A coaxial vacuum feedthrough needs a part that holds its live pin on the axis of the metal shield and forms part of the vacuum barrier. Positions in mm from the jack's mouth, rearward:

- Shield bore: Ø8.3 from 15.8 to 26.25, joined vacuum-tight; Ø9 ahead of that; a Ø7 rib at 8.4 to 9.4. The part enters from the rear.
- Pin: Ø2.4, with spring fingers from 3.25 to 14.25 that must move freely.
- Front end, by the BNC standard: Ø4.72 at most, ending between 3.12 and 3.62.
- Rear: a metal cup, bore 3.85 and 1.5 deep, its floor at 28.5, joined vacuum-tight.
- Line impedance 40 to 70 ohm; a pin neck of Ø2 is available from 16 to 20.
- 500 V DC; bakes at 450 °C.
- 20 N sideways on the pin's end at 43.75; 27 N pushing it rearward.
- 2,000 a year.

Solid alumina across the whole bore would give a line of about 24 ohm, so I make a Ø4.5 tube with air round it and one collar, Ø8.2 by 4 mm, over the pin's neck. Alumina bears the bakes and takes metallising for the brazed joints.

A long collared tube suits isostatic pressing and turning before firing. Only collar, tail and end face are ground, because they seal. The 2.6 bore stays as fired and clears the pin by 0.1 mm a side. At the front it opens to 2.8 for 7 mm, which leaves the fingers room.

The tail is Ø3.75, 0.05 mm a side inside the cup. It widens over a 1 mm taper instead of a notch, since the side load peaks there: 20 N × 17.25 mm over 3.98 mm³ is 87 MPa, against about 300. The collar's roots have 0.4 mm fillets, and a 0.5 mm chamfer at its rear edge holds a ring of filler wire.

CAD program (CadQuery, mm):

```python
"""Inner insulator. Collared tube; the collar's front is at z = 0. Stock lies on the faces that are ground."""

import cadquery as cq

BRAZE_PLAY = 0.1  # on the diameter, for metallising and silver-copper braze
EDGE = 0.1  # edge break and lead-in
COLLAR_SEAT_D = 8.3
WASHER_END_AT = 30.5
WASHER_T = 2
SKIRT_BORE = 3.85
TUBE_D, NOSE_AT = 4.5, 3.5  # the nose of IEC 61169-8, which shrouds the socket
TUBE_BORE = 2.6  # clears the pin as fired
FINGER_ROOM_D, FINGER_ROOM_L = 2.8, 7
COLLAR_AT, COLLAR_L = 16, 4
COLLAR_D = COLLAR_SEAT_D - BRAZE_PLAY
TAIL_D, TAIL_AT = SKIRT_BORE - BRAZE_PLAY, WASHER_END_AT - WASHER_T
TAIL_L, TAIL_TAPER_L = 2, 1  # the skirt's seat runs out without a notch
ROOT_R = 0.4  # inside corners of the ceramics
FILLER_CHAMFER = 0.5  # holds a ring of braze wire


def rim(part, d, z):
    """The circular edge of diameter d at height z."""
    return [e for e in part.edges("%CIRCLE").vals()
            if abs(2 * e.radius() - d) < 0.001 and abs(e.Center().z - z) < 0.001]


stock = 0

nose, tail = NOSE_AT - COLLAR_AT, TAIL_AT - COLLAR_AT
collar_d, tail_d = COLLAR_D + 2 * stock, TAIL_D + 2 * stock

collar = cq.Workplane("XY").circle(collar_d / 2).extrude(COLLAR_L)
bore = cq.Workplane("XY", origin=(0, 0, nose)).circle(TUBE_BORE / 2).extrude(tail + stock - nose)
finger_room = cq.Workplane("XY", origin=(0, 0, nose)).circle(FINGER_ROOM_D / 2).extrude(FINGER_ROOM_L)

tube = (
    cq.Workplane("XZ")
    .polyline([(0, nose), (TUBE_D / 2, nose), (TUBE_D / 2, tail - TAIL_L - TAIL_TAPER_L),
               (tail_d / 2, tail - TAIL_L), (tail_d / 2, tail + stock), (0, tail + stock)])
    .close()
    .revolve(360, (0, 0, 0), (0, 1, 0))
    .union(collar)
    .cut(bore)
    .cut(finger_room)
)
tube = tube.newObject(rim(tube, TUBE_D, 0) + rim(tube, TUBE_D, COLLAR_L)).fillet(ROOT_R)
tube = tube.newObject(rim(tube, collar_d, COLLAR_L)).chamfer(FILLER_CHAMFER + stock)
tube = tube.newObject(rim(tube, collar_d, 0)).chamfer(EDGE + stock)
tube = tube.newObject(rim(tube, tail_d, tail + stock)).chamfer(EDGE + 2 * stock)
tube = tube.newObject(rim(tube, TUBE_D, nose)).chamfer(EDGE)

result = tube
```
